- Keeps empty carrier tape off the reels in a slide-out magazine, and leads it down behind them to the floor. 1,200 a year.
- Datum: the bay's inner wall (x) and floor (z).
- Tape, 8 mm wide, drops from a deck slot at x 64 to 73, over a length of 344 mm.
- Reels: 178 mm across, centres at x 110, z 102; they fill the middle 338 mm.
- Magazine ends: inner faces 347 mm apart, with M4 countersunk holes at x 27, z 58 and 96.
- A beam above, underside at z 206.7, must be passed when the magazine slides out.
- At the floor the tape turns outward, under the reels.
- Load: the tape's own weight. Dry, no rubbing parts.

Tape that falls on a reel jams it, so the chute is first a roof. A 45 degree slope runs from x 79, beyond the slot, down toward the bay's wall, and passes the reels by 5 mm. From there a straight back leads down at x 14 to 15. That leaves a 13.8 mm way to the wall for the tape and 6 mm to the reels. At the bottom a short lip turns outward, and the tape passes below it.

The roof's top edge reaches z 205.4, so it slips under the beam with 1.3 mm to spare.

Nothing loads it, so 1.2 mm aluminium sheet is stiff enough, and it needs no paint. Roof, lip and two end flanges all bend the same way, so the blank isn't turned over. The roof is 340 mm long, 3.5 mm short of each magazine end. The flanges fill the full 347 mm and hold M4 press nuts, since the sheet is too thin to tap.

The part in FreeCAD (millimetres):

```python
"""Waste chute. Roofs the reels under the deck's slot, and leads spent tape down behind them; each tape's end is fed into it when its lane is loaded."""

import math

import FreeCAD as App
import Part
from FreeCAD import Vector

RIGHT = Vector(1, 0, 0)
BACK = Vector(0, 1, 0)
UP = Vector(0, 0, 1)
CLINCH_HOLE = {3: 4.2, 4: 5.4}
MEDIUM = 1.21
BEND_R = 1.6
BAY_Y = (74, 438)
BAY_L = BAY_Y[1] - BAY_Y[0]
MAGAZINE_T = 8
MAGAZINE_L = BAY_L - 1
CHUTE, CHUTE_FLANGE, CHUTE_SCREWS = [(29, 22.5), (15, 36.5), (15, 140.5), (79, 204.5)], (22, 42, 134), [(27, 58), (27, 96)]


def outline(points):
    """A face through corners (point, radius), sharp where the radius is 0."""
    corners = []
    for i, (p, r) in enumerate(points):
        if not r:
            corners.append((p, p, p))
            continue
        u = (points[i - 1][0] - p).normalize()
        v = (points[(i + 1) % len(points)][0] - p).normalize()
        half = u.getAngle(v) / 2
        start, end = p + u * (r / math.tan(half)), p + v * (r / math.tan(half))
        middle = p + (u + v).normalize() * (r / math.sin(half) - r)
        corners.append((start, middle, end))
    edges = []
    for (p, r), corner, following in zip(points, corners, corners[1:] + corners[:1]):
        if r:
            edges.append(Part.Arc(*corner).toShape())
        edges.append(Part.LineSegment(corner[2], following[0]).toShape())
    return Part.Face(Part.Wire(edges))


def bent(points, t, r=BEND_R):
    """The section of a sheet t thick that lies to the left of a line through points, bent to the inside radius r."""
    line = [Vector(x, y, 0) for x, y in points]
    lefts = [Vector(a.y - b.y, b.x - a.x, 0).normalize() for a, b in zip(line, line[1:])]
    near, far = [], []
    for p, before, after in zip(line, [lefts[0], *lefts], [*lefts, lefts[-1]]):
        q, turn = p + (before + after) * (t / (1 + before.dot(after))), before.cross(after).z
        radii = (0, 0) if abs(turn) < 1e-9 else (r + t, r) if turn > 0 else (r, r + t)
        near.append((p, radii[0]))
        far.append((q, radii[1]))
    return outline(near + far[::-1])


CHUTE_END = MAGAZINE_L / 2 - MAGAZINE_T

(wide, low, high), back = CHUTE_FLANGE, CHUTE[1][0] - MEDIUM

section = bent(CHUTE, MEDIUM).rotated(Vector(0, 0, 0), RIGHT, 90)
section.translate(BACK * (CHUTE_END - 3.5))
chute = section.extrude(BACK * (-2 * (CHUTE_END - 3.5)))

flanges = bent([(back + wide, CHUTE_END), (back, CHUTE_END), (back, -CHUTE_END), (back + wide, -CHUTE_END)], MEDIUM)
flanges.translate(UP * low)
chute = chute.fuse(flanges.extrude(UP * (high - low))).removeSplitter()

for x, z in CHUTE_SCREWS:
    chute = chute.cut(Part.makeCylinder(CLINCH_HOLE[4] / 2, 2 * CHUTE_END, Vector(x, -CHUTE_END, z), BACK))

result = chute
Part.show(result)
```
